- Closes the underside of a robot's forearm near the elbow, and helps to hold its two side plates apart.
- Distances run from the elbow axis along the forearm's lower edge.
- Side plates: inner faces 70 mm apart. One M4 screw each side, at 42.5 mm and 6 mm in from the edge, passes through plate and strip into a cross wall.
- Cross wall: 68 mm wide, from 36.4 to 48.3 mm where it meets the strip.
- Beyond the wall, belt trays leave 1.2 mm free beside each plate.
- With the arm folded, a 15 mm wide belt moves into a recess in the wall, up to 45.3 mm. Its middle is 4.85 mm to the left of the forearm's centre, seen from the elbow with the underside down. The strip must let it in.
- A stick-on cable tie mount, 13 x 13 mm, sits inside at 60 mm for two light air hoses.
- 150 a year. No other load than handling.

The wall leaves 1 mm beside each plate, and that settles the sheet: 1 mm 5052-H32, bent to a channel 70 mm wide outside with 11 mm flanges. Each flange is trapped between plate and wall, so the one screw that joins those two holds the strip as well, without nuts. It also fits the 1.2 mm beside the trays.

The strip runs from 37 to 70 mm. That covers all but the first 0.6 mm of the wall and leaves 3.5 mm beyond the tie mount.

At the elbow end a notch 17 mm wide and 10 mm deep lets the folded belt into the wall's recess, with 1 mm on each side. Its corners are rounded.

It is laser-cut and bent, and the 4.5 mm screw holes are drilled through both flanges afterwards, so that they line up whatever the bends do. Tumbling takes off the burrs next to the hoses, and powder coat finishes it.

CAD program (build123d, mm):

```python
"""Forearm lower strip, drawn upside down: the flanges point to -y, which is up in the robot.
x runs from the elbow axis along the forearm's lower edge, y = 0 is the outer face, and z = 0 is the forearm's centre.
The belt's place across the forearm changes sign, because the strip is turned over about x."""

import math
from collections import namedtuple
from build123d import *

CLEAR = {2: 2.4, 3: 3.4, 4: 4.5, 5: 5.5, 6: 6.6}  # ISO 273 medium
SIDE_T = 3
STRIP_SHEET = 1
FORE_HALF = 38
FORE_STRIP_X, FORE_SCREW_X, FORE_SCREW_IN = (37, 70, 96), 42.5, 6  # strips start; the lower one ends; the upper one ends
WALL_X = 38  # along the forearm's centreline; 36.4 along its lower edge
WALL_RELIEF = (-4, 9)  # clears the elbow belt when the arm is folded: upper end, depth
WIDE_BELT_W = 15
Fold = namedtuple("Fold", "plane line t r")  # a bent sheet: its middle line on a plane, thickness, inner radius
DOWN = (Align.CENTER, Align.CENTER, Align.MAX)


def polar(r, turn, about=(0, 0)):
    return about[0] + r * math.cos(math.radians(turn)), about[1] + r * math.sin(math.radians(turn))


def heading(a, b):
    return math.degrees(math.atan2(b[1] - a[1], b[0] - a[0]))


FORE_IN = FORE_HALF - SIDE_T


def on(points, z=0):
    return [Pos(x, y, z) for x, y in points]


def bore(places, d, depth):
    with Locations(*places):
        Cylinder(d / 2, depth, align=DOWN, mode=Mode.SUBTRACT)


def bends(fold):
    """For each bend of a sheet: its centre, the heading into it, and its angle, positive to the left."""
    out = []
    for a, b, c in zip(fold.line, fold.line[1:], fold.line[2:]):
        way, middle = heading(a, b), fold.r + fold.t / 2
        turn = (heading(b, c) - way + 180) % 360 - 180
        start = polar(-middle * math.tan(math.radians(abs(turn) / 2)), way, b)
        out.append((polar(math.copysign(middle, turn), way + 90, start), way, turn))
    return out


def sheet_section(fold):
    sides = []
    for left in (fold.t / 2, -fold.t / 2):
        here, edges = polar(left, heading(*fold.line[:2]) + 90, fold.line[0]), []
        for centre, way, turn in bends(fold):
            arc = [polar(math.copysign(fold.r + fold.t / 2, turn) - left, way - 90 + turn * part, centre) for part in (0, 0.5, 1)]
            edges += [Edge.make_line(here, arc[0]), Edge.make_three_point_arc(*arc)]
            here = arc[2]
        sides.append(edges + [Edge.make_line(here, polar(left, heading(*fold.line[-2:]) + 90, fold.line[-1]))])
    ends = [Edge.make_line(sides[0][0] @ 0, sides[1][0] @ 0), Edge.make_line(sides[0][-1] @ 1, sides[1][-1] @ 1)]
    return fold.plane * Face(Wire(sides[0] + sides[1] + ends))


def strip_fold(half, depth, t):
    return Fold(Plane.YZ, [(-depth, t / 2 - half), (-t / 2, t / 2 - half), (-t / 2, half - t / 2), (-depth, half - t / 2)], t, t)


FORE_FOLD = strip_fold(FORE_IN, 11, STRIP_SHEET)


def closing_strip(fold, x0, x1, screws, screw_in, hole=CLEAR[4]):
    half = fold.line[-1][1] + fold.t / 2
    with BuildPart() as strip:
        extrude(Pos(x0, 0) * sheet_section(fold), x1 - x0, dir=(1, 0, 0))
        bore(on([(x, -screw_in) for x in screws], half), hole, 2 * half)
    return strip.part


ELBOW_BELT_Z = -4.85

with BuildPart() as strip:
    add(closing_strip(FORE_FOLD, *FORE_STRIP_X[:2], [FORE_SCREW_X], FORE_SCREW_IN))
    with BuildSketch(Plane.XZ):  # clears the elbow belt when the arm is folded
        with Locations((WALL_X, -ELBOW_BELT_Z)):
            RectangleRounded(2 * WALL_RELIEF[1], WIDE_BELT_W + 2, 1.5)
    extrude(amount=STRIP_SHEET, mode=Mode.SUBTRACT)

result = strip.part
```
